At each rear corner of a fork trolley, this part carries a guide roller and one end of the drive shaft. The trolley's cross tube, 100 mm wide and 80 mm high, ends against its inner face. With the shaft's axis as datum, the tube's middle is 129 mm higher. The roller's M20 stud enters from outside, 124 mm above the axis. The roller runs in a fixed channel, and the pinion meshes from below with a rack that is fixed under this channel. The shaft's flange bearing sits on the inner face with four M10 bolts on an 83 mm square. A pinion hub of 50 mm reaches in from outside. The whole shaft, with bearings and pinions on it, must come in and out from below. The roller bears 8 kN about 20 mm off the face, and the pinion pushes along the travel with up to 4 kN. 120 are needed a year.

Roller and pinion must keep their distance, since it sets how the teeth mesh. One flat plate with all holes cut in one laser run holds it, and the play of the bearing's bolts lets the mesh be set. I use S355, 19.05 mm thick: the M20 stud gets more than seven turns of thread, and the bearing's bolts are tapped straight in, so no nuts are needed.

The plate is 116 mm wide and 234 mm high. The roller's hole lies over the cross tube's end, 5 mm below its middle, so its 8 kN goes almost straight into the tube with a moment of about 310 N m. Around the shaft is a 54 mm hole, 2 mm clear of the hub all round, and it opens downward as a slot of the same width. The drive can then drop out complete. The plate is welded to the tube and painted.

The model, in build123d:

```python
"""Trolley end.

x runs along the travel, y up from the floor and z through the plate. The shaft's axis lies at x = 0, y = 1211.
"""

from collections import defaultdict, namedtuple
from itertools import product as every
from build123d import *

THICK = 19.05
PITCH = {3: 0.5, 4: 0.7, 5: 0.8, 6: 1, 8: 1.25, 10: 1.5, 12: 1.75, 14: 2, 16: 2, 20: 2.5, 24: 3}  # ISO 261
POINT = 0.3  # a drill's point, in diameters
Section = namedtuple("Section", "kind w h wall", defaults=(0, 0))  # w across, h high; a round's w is its diameter
CHANNEL = Section("channel", 86, 36, 11.5)
Roller = namedtuple("Roller", "d w stud hub channel kn")
ROLLER = Roller(62.5, 20, 20, 45, CHANNEL, 31)
MODULE, TEETH = 3, 36
PINION_R = MODULE * TEETH / 2
RACK = 30
PINION_HUB = 50
Unit = namedtuple("Unit", "bore side bolts bolt hole flange hub seat ring height")  # ISO 3228 flange bearings
UCF206 = Unit(30, 108, 83, 10, 12, 14, 80, 62, 40, 40)
TRACK_Z = (1335, 1436.5)  # heights of two guide channels over the floor; this roller runs in the first
RACK_BACK = TRACK_Z[0] - CHANNEL.w / 2
PINION_Z = RACK_BACK - RACK + MODULE - PINION_R
TROLLEY_CROSS_Z = 1340
SIDES = (-1, 1)
UNDER = (Align.CENTER, Align.CENTER, Align.MAX)
CUT = Mode.SUBTRACT


def square(side, other=None):
    return [(a * side / 2, b * (other or side) / 2) for a, b in every(SIDES, SIDES)]


def tap(place, d, depth):
    """A blind thread, drilled three pitches deeper."""
    core, deep = round(d - PITCH[d], 1), depth + 3 * PITCH[d]
    with Locations(place):
        Cylinder(d / 2, depth, align=UNDER, mode=CUT)
        Cylinder(core / 2, deep, align=UNDER, mode=CUT)
        with Locations((0, 0, -deep)):
            Cone(0, core / 2, POINT * core, align=UNDER, mode=CUT)


def plate(t, outline, holes=(), windows=(), notches=(), taps=(), corner=0):
    """A flat piece on z = 0. outline: corner points, or (width, height) about the origin. Holes are (x, y, d), windows and notches (x, y, w, h)."""
    with BuildPart() as piece:
        with BuildSketch() as sketch:
            if len(outline) == 2:
                Rectangle(*outline)
            else:
                turn = sum(a[0] * b[1] - b[0] * a[1] for a, b in zip(outline, outline[1:] + outline[:1]))
                Polygon(*outline[::1 if turn > 0 else -1], align=None)
            if corner:
                fillet(sketch.vertices(), corner)
            openings = defaultdict(list)
            for x, y, *size in (*holes, *windows, *notches):
                openings[tuple(size)].append((x, y))
            for size, spots in openings.items():
                with Locations(*spots):
                    Circle(size[0] / 2, mode=CUT) if len(size) == 1 else Rectangle(*size, mode=CUT)
        extrude(amount=t)
        for place, d, depth in taps:
            tap(place, d, depth)
    return piece.part


def frame(x0, x1, y0, y1):
    return [(x0, y0), (x1, y0), (x1, y1), (x0, y1)]


top = TROLLEY_CROSS_Z + 45
bolt_hole = UCF206.bolt
holes = [(0, TRACK_Z[0], ROLLER.stud)]

low, slot = PINION_Z - 60, PINION_HUB + 4
bolts = [(a, PINION_Z + b, bolt_hole) for a, b in square(UCF206.bolts)]

result = plate(THICK, frame(-58, 58, low, top), [*bolts, (0, PINION_Z, slot), *holes], notches=[(0, low, slot, 2 * (PINION_Z - low))], corner=8)
```
